Inside a robot's wrist lies a servo 60 mm in diameter, across the pitch axis. Its two leads, 4.5 and 3.5 mm thick, must leave along that axis and then wind round something that turns with the wrist, ±120°.

Measure from the wrist's middle, out along the pitch axis. The servo's surface is at 30 mm and has an M3 thread 1.5 mm off the axis, on the side away from the tool. From 34 to 58.5 mm the way out is a fixed bore of 40 mm. Beyond it the leads wind side by side, up to 67.5 mm; a cover's inner face is at about 74 mm. The leads need an anchor here, so that no pull reaches the servo. Forces are a few newtons. We build 25 a year.

The bore fixes the diameter. A 27 mm drum in a 40 mm hole leaves 6.5 mm all round, so the 4.5 mm power lead runs along it with 2 mm to spare.

The drum is a cup with 2.5 mm walls that ends at 67.5 mm, level with the top of the winding. Its foot is hollowed to the servo's 30 mm radius, so it sits without rocking and cannot turn about the pitch axis. One M3 screw through a 4 mm floor is then enough, and a driver reaches it down the open cup.

A window of 4 × 2 mm below the winding lets a small cable tie pass through the wall and over the rim, round both leads. Saddle, cup and window in one piece suit powder printing in PA12, which is also smooth enough on the leads. It stays unpainted.

CAD program (CadQuery, mm):

```python
"""Lead drum. A cup whose saddle lies on the servo; z runs out along the pitch axis from the wrist's middle, and x toward the tool."""

import cadquery as cq

CLEAR = {2: 2.4, 3: 3.4, 4: 4.5, 5: 5.5, 6: 6.6, 8: 9, 12: 14}

SERVO_CASE = 60
POWER_D = 4.5  # the power cable
SIGNAL_D = 3.5
LEAD_DRUM, DRUM_WALL, DRUM_SCREW = (27, 67.5), 2.5, -1.5  # diameter, its end from the wrist's middle; its screw, along the wrist
LEAD_TIE = 300

LEAD_BAND = SIGNAL_D + POWER_D + 0.7  # the two together
DRUM_FLOOR = SERVO_CASE / 2 + 4

(d, end), inner = LEAD_DRUM, LEAD_DRUM[0] / 2 - DRUM_WALL

saddle = cq.Workplane("YZ").circle(SERVO_CASE / 2).extrude(d, both=True)
bore = cq.Workplane("XY", origin=(0, 0, DRUM_FLOOR)).circle(inner).extrude(end - DRUM_FLOOR)
screw_hole = cq.Workplane("XY", origin=(DRUM_SCREW, 0, 0)).circle(CLEAR[3] / 2).extrude(DRUM_FLOOR)

# window for the tie
window = (
    cq.Workplane("XY", origin=(inner - 2, 0, end - LEAD_BAND - 2))
    .box(d - inner + 2, 4, 2, centered=(False, True, False))
    .rotate((0, 0, 0), (0, 0, 1), LEAD_TIE)
)

drum = (
    cq.Workplane("XY", origin=(0, 0, DRUM_FLOOR - 10))
    .circle(d / 2)
    .extrude(end - DRUM_FLOOR + 10)
    .cut(bore)
    .cut(saddle)
    .cut(window)
    .cut(screw_hole)
)

result = drum
```
